A stranded cleaning robot is pushed by a telescopic handle. This upright guides the handle's 20 mm square tube and holds it to the chassis.

Heights in mm from its foot, on the base plate:
- Rear face, M4: 18 and 30 (lower bracket), 92 and 104 (upper bracket).
- Rear face: proximity switch M8 × 1 at 132, lock plunger M10 × 1 at 384.
- Front face, M4: 350 and 366, for a tank clamp.
- It passes a deck opening 31 wide and 38 deep, 70 up.
- Plastic guides run in a square bore of 25. The upper one has a flange 3 thick on the mast's top, and a sloping cover comes down to 398.
- Load: 100 N fore or aft at the grip, 680 up.
- All threads must hold without nuts, as the inside is in use.

Yearly need: 2,000.

One constant section with threads in two faces calls for an extrusion. The mast is 6063-T6, 30 × 37 mm outside with a 25 mm square bore, sawn to 394 mm and then drilled and tapped in a jig.

The wall is uneven on purpose. Front and rear are 6 mm thick, enough for eight turns of M4 and six of M10 × 1, so neither nuts nor inserts get in the handle's way. The sides carry no threads and are only 2.5 mm thick, which also fits the deck's opening with 0.5 mm to spare on each side.

The weakest section lies at the switch's hole: 100 N × 548 mm = 55 N m. With the 8 mm hole taken off, the section modulus there is about 4,020 mm³, which gives 14 MPa. So threads and guides set the section, and strength comes along with them. At 394 mm, plus the guide's flange, the mast ends about 1 mm under the cover's lowest place.

The model, in FreeCAD:

```python
"""Handle mast."""

import FreeCAD as App
import Part
from FreeCAD import Vector

BASE_Z, BASE_T = 100, 4
BASE_TOP = BASE_Z + BASE_T
DECK_POST = 70
DECK_T = 4
DECK_Z = BASE_TOP + DECK_POST
DECK_TOP = DECK_Z + DECK_T
CLAMP_SCREW_Z = (454, 470)
MAST_W = 30
MAST_D = 37
MAST_BORE = 25
MAST_L = 394
TUBE_CORNER = 1
MAST_WALL = (MAST_D - MAST_BORE) / 2  # in front and behind, where it is tapped
HANDLE_SWITCH_Z = 236
LOCK_D = 10
LOCK_Z = 488
BRACKET_LEG = (18, 30)


MAST_HOLES = [*[(1, z + dz, 4) for z in (0, DECK_TOP - BASE_TOP) for dz in BRACKET_LEG], *[(-1, z - BASE_TOP, 4) for z in CLAMP_SCREW_Z],
              (1, LOCK_Z - BASE_TOP, LOCK_D), (1, HANDLE_SWITCH_Z - BASE_TOP, 8)]  # side, height, thread


def rounded_bar(width, depth, corner):
    bar = Part.makeBox(width, depth, MAST_L, Vector(-width / 2, -depth / 2, 0))
    return bar.makeFillet(corner, [e for e in bar.Edges if e.BoundBox.ZLength > MAST_L / 2])


mast = rounded_bar(MAST_W, MAST_D, TUBE_CORNER).cut(rounded_bar(MAST_BORE, MAST_BORE, 0.5))
for side, z, d in MAST_HOLES:
    mast = mast.cut(Part.makeCylinder(d / 2, MAST_WALL + 1, Vector(0, side * MAST_D / 2, z), Vector(0, -side, 0)))

result = mast
Part.show(result)
```
